This lever holds a breaker's main spring until a latch frees it. Datum: its pivot, a 4 mm post; X back, Y up, latched, in mm.

1. The spring hooks on at (−19.2, −7.2) and pulls 25 N toward (8.3, −9.0).
2. The latch is a window 3.4 wide in a plate whose top face is at Y −30.4. The window's rear edge is at X 0.8. Bite: 0.6 to 1.0.
3. When freed, it swings 20.7° with its front end falling, and must push down a cam nose at (−9.7, −20.4).
4. It carries a 2 mm striking pin at (−10.5, −1.6).
5. To reset, a finger 3.2 to 5.0 right of the middle lifts it at (−17.6, 2.4).
6. It runs between ribs 1.8 apart.
7. 450,000 a year; the latch edge must not wear.

Everything acts in one plane except the reset finger, so a flat stamping with one bent tab does the job. It is 1.5 mm mild steel, which leaves 0.3 mm of play between the ribs.

The spring's line passes 8.4 mm from the pivot and the latch is 30.8 mm below it, so the tip presses with 25 × 8.4 / 30.8 = 6.8 N. It slides off under that load at every trip, so the piece is case-hardened 0.2 mm deep to 56 HRC. The tip reaches 0.8 mm into the window.

The eye is 4.15 mm for the post, and an open notch takes the spring's hook. The front edge of the long leg forms a heel that comes down on the cam. The tab is 3.4 mm high, reaches 4.8 mm to the right and is bent before hardening.

The part in OpenSCAD (millimetres):

```openscad
// Cradle, latched. X back, Y up, Z to the right from the plate's middle.
// The origin is not the brief's datum: the pivot stands at CRADLE_AT, so take that off X and Y to get the brief's figures.

$fn = 96;

PIN_D = 2;
CRADLE_AT = [32.7, 65];
CRADLE_T = 1.5;
POST_D = 4;
CRADLE_EYE_D = POST_D + 0.15;
LATCH_X = 33.5;
BITE = 0.8;
ARMATURE_AT = [8, 34];
ARMATURE_T = 1.2;
ARMATURE_FACE = ARMATURE_AT[1] + ARMATURE_T / 2;
KICKER_AT = [22.2, 63.4];
RESET_AT = [15.1, 67.4];  // the handle lifts a bent tab by this edge
RESET_W = 3.4;
RESET_END = 4.8;
RESET_R = 1;
RESET_ROOT = RESET_AT[0] + RESET_R;
RESET_TOP = RESET_AT[1] + RESET_W;
CRADLE = [
    [12.1, 63.5, 1.5], [RESET_ROOT + 1.5, 65.3], [RESET_ROOT + 1.5, RESET_AT[1]],
    [RESET_ROOT, RESET_AT[1], 0], [RESET_ROOT, RESET_TOP, 0],  // root of the tab
    [20, RESET_TOP, 3], [36.9, 69.2, 4], [36.9, 60.8, 4], [16.7, 60.8, 1],
    [16.7, 56.5, 2], [14.8, 53, 1], [27.8, 45.3, 4], [LATCH_X, 37.5, 4],
    [LATCH_X, ARMATURE_FACE - BITE, 0.2], [31, ARMATURE_FACE - BITE, 0.5],  // latch tip
    [25, 43.9, 2], [16, 46.4, 4], [11.4, 50.2, 3],  // heel that strikes the trip cam
    [11.7, 56.2], [13.85, 57.8, 0.5], [11.9, 59.3]  // notch for the spring's hook
];

function xy(p) = [p[0], p[1]];
function unit(v) = v / norm(v);

// Points of the arc of radius r that rounds corner p between its neighbours.
function corner(before, p, after, r) =
    r == 0 ? [p] :
    let (
        a = unit(before - p),
        b = unit(after - p),
        half = acos(a * b) / 2,
        centre = p + unit(a + b) * r / sin(half),
        start = p + a * r / tan(half) - centre,
        from = atan2(start[1], start[0]),
        turn = sign(a[1] * b[0] - a[0] * b[1]) * (180 - 2 * half),
        steps = max(2, ceil($fn * abs(turn) / 360))
    )
    [for (i = [0 : steps]) centre + r * [cos(from + turn * i / steps), sin(from + turn * i / steps)]];

// A polygon with round corners; a third number is that corner's own radius.
module outline(points, r = 0.6) {
    n = len(points);
    polygon([
        for (i = [0 : n - 1])
            let (p = points[i])
            each corner(xy(points[(i + n - 1) % n]), xy(p), xy(points[(i + 1) % n]),
                        len(p) > 2 ? p[2] : r)
    ]);
}

module plate() {
    linear_extrude(CRADLE_T, center = true)
        difference() {
            outline(CRADLE, 0.8);
            translate(CRADLE_AT) circle(d = CRADLE_EYE_D);
            translate(KICKER_AT) circle(d = PIN_D);
        }
}

// The strip that is bent up from the plate with inner radius RESET_R.
module tab() {
    inner = RESET_AT[0];
    outer = inner - CRADLE_T;
    translate([0, RESET_TOP, 0])
        rotate([90, 0, 0])
            linear_extrude(RESET_W)
                outline([
                    [RESET_ROOT + 1, -CRADLE_T / 2],
                    [outer, -CRADLE_T / 2, RESET_R + CRADLE_T],
                    [outer, RESET_END],
                    [inner, RESET_END],
                    [inner, CRADLE_T / 2, RESET_R],
                    [RESET_ROOT + 1, CRADLE_T / 2]
                ], 0);
}

union() {
    plate();
    tab();
}
```
